This is the hub of a model aircraft's only landing wheel. A foam-rubber tyre with a 22 mm bore and 15 mm width is glued round it, and it turns freely on a fixed 3 mm steel pin. The side walls of the wheel housing are 17.6 mm apart at the axle, and the tyre must never touch them. A hard landing loads the wheel with 64 N; otherwise it only rolls out over grass or tarmac, with dust and damp and nobody to oil it. Keep it light, as everything that flies must be. The yearly need is 6,000.

With no oil and a steel pin, nylon is the natural bearing, so hub and bearing are one injection-moulded piece in PA6. The bore is narrowest at mid-width, so the straight pin bears only near there. Even on 3 mm of length the 64 N give a mean pressure of 64 / (3 × 3) = 7.1 MPa, and damp nylon yields at some 40 MPa, so no bush is needed.

The rim is 22 mm in diameter and 13 mm wide, inside the 15 mm tyre. Small bosses bring the width to 17 mm. They touch the housing before the tyre can, and leave 0.3 mm of play a side.

Solid, it would be heavy and would sink as it cooled. Pockets from both faces leave a 1.4 mm rim, a 1.4 mm web in the middle and six 1 mm spokes. Both halves are alike, and the mould parts at mid-width. The bore is 3.15 mm there and opens to 3.3 mm at the ends, which is the draft of the two core pins.

The model, in CadQuery:

```python
"""Wheel hub."""

import math
import cadquery as cq

PLASTIC_DRAFT, PIN_DRAFT = 1, 0.6
HUB_D, HUB_W, HUB_BOSS_D, HUB_L, HUB_WALL, HUB_SPOKES = 22, 13, 6.4, 17, 1.4, 6
SPOKE_T = 1
AXLE_D = 3


def core_pin(d, length):
    """The hole that a mould's pin leaves: d across at z = 0, widening with its draft."""
    end_r = d / 2 + length * math.tan(math.radians(PIN_DRAFT))
    return cq.Workplane(obj=cq.Solid.makeCone(d / 2, end_r, length))


def pocket_corner(r, side):
    """Where the pocket's arc of radius r meets the spoke on that side (1 or -1) of +x."""
    angle = side * (math.pi / HUB_SPOKES - math.asin(SPOKE_T / 2 / r))
    return r * math.cos(angle), r * math.sin(angle)


hub = cq.Workplane("XY").circle(HUB_D / 2).extrude(HUB_W / 2, taper=PIN_DRAFT)

# pockets between the spokes
inner_r, outer_r = HUB_BOSS_D / 2, HUB_D / 2 - HUB_WALL
pocket = (
    cq.Workplane("XY", origin=(0, 0, HUB_W / 2))
    .moveTo(*pocket_corner(inner_r, -1))
    .lineTo(*pocket_corner(outer_r, -1))
    .threePointArc((outer_r, 0), pocket_corner(outer_r, 1))
    .lineTo(*pocket_corner(inner_r, 1))
    .threePointArc((inner_r, 0), pocket_corner(inner_r, -1))
    .close()
    .extrude((HUB_WALL - HUB_W) / 2, taper=PLASTIC_DRAFT)
)
for i in range(HUB_SPOKES):
    hub = hub.cut(pocket.rotate((0, 0, 0), (0, 0, 1), (i + 0.5) * 360 / HUB_SPOKES))

boss = cq.Solid.makeCone(
    HUB_BOSS_D / 2 - 0.2, HUB_BOSS_D / 2 - 0.5, (HUB_L - HUB_W) / 2, pnt=cq.Vector(0, 0, HUB_W / 2)
)
hub = (
    hub.union(cq.Workplane(obj=boss))
    .cut(core_pin(AXLE_D + 0.15, HUB_L / 2))
    .mirror("XY", union=True)
)

result = hub
```
